Inside the bolted clamp of a prosthetic foot, two carbon leaf springs of each pair must be held apart so that they can bend separately outside it.

Measure s rearward along the clamp from its front bolt row.

- The springs are 41 mm wide, with faces 1 mm apart, and end half-round at s = 33.
- M6 bolts cross at s = 0, ±11.5 mm from the middle, and at s = 25 in the middle; 4 mm dowels at s = 12, ±11.5 mm. The dowels align the springs, not this part.
- Three bolts press with 25 kN in all. The gap must not creep at 60 °C.
- The springs and this part must act as one at the rear. Ahead of the front bolts, and up to 7 mm behind them, the springs still bend and slip by some hundredths of a millimetre: they may not be joined there, though support is needed from about s = −15.
- Sweat and rain reach the joint.
- Each foot takes two, so 6,000 a year.

A flat, hard layer is wanted, so I take 1 mm phenolic laminate sheet. An elastomer would creep and let the bolts go slack. The average pressure, 25,000 N / 1,590 mm² = 16 MPa, is modest for it.

The strip is 41 mm wide and runs from s = −15 to the half-round end at s = 33, so it supports the springs ahead of the bolts as well as behind.

A slot, 2 mm wide and 35 mm long, crosses it from s = 5 to s = 7. Epoxy joins the part to the springs, and goes on behind the slot only. When the bolts squeeze it forward, the slot catches most of it. At each end of the slot 3 mm of sheet keeps the part in one piece, and there some epoxy can creep past. So the springs are waxed ahead of s = 7 before bonding: no epoxy takes on them there, and the front stays free to slip.

Bolt holes are 6.6 mm; dowel holes are 4.4 mm, so the part never fights the springs for position. Laser cutting makes outline, slot and holes in one pass, with no tool to buy.

The part in OpenSCAD (millimetres):

```openscad
// Clamp spacer.

$fn = 96;

LEAF_W = 41;
CLAMP_GAP = 1;
SPACER_START = -15;
STACK_END = 33;
CLAMP_BOND_START = 7;
TRAP_W = 2;
TRAP_L = 35;
FRONT_BOLTS = 0;
REAR_BOLT = 25;
DOWELS_AT = 12;
ROW_Y = 11.5;
BOLT_HOLE = 6.6;
DOWEL_CLEAR = 4.4;
BOLTS = [[FRONT_BOLTS, -ROW_Y], [FRONT_BOLTS, ROW_Y], [REAR_BOLT, 0]];
DOWELS = [[DOWELS_AT, -ROW_Y], [DOWELS_AT, ROW_Y]];

module clamp_holes(dowel_hole) {
    for (p = BOLTS)
        translate(p) circle(d = BOLT_HOLE);
    for (p = DOWELS)
        translate(p) circle(d = dowel_hole);
}

// A strip from x = start to a half-round tip.
module tongue(start, tip, width) {
    half = width / 2;
    root = tip - half;
    translate([start, -half]) square([root - start, width]);
    translate([root, 0]) circle(r = half);
}

module glue_trap() {
    hull()
        for (side = [-1, 1])
            translate([0, side * (TRAP_L - TRAP_W) / 2]) circle(d = TRAP_W);
}

linear_extrude(height = CLAMP_GAP)
    difference() {
        tongue(SPACER_START, STACK_END, LEAF_W);
        clamp_holes(DOWEL_CLEAR);
        translate([CLAMP_BOND_START - TRAP_W / 2, 0]) glue_trap();
    }
```
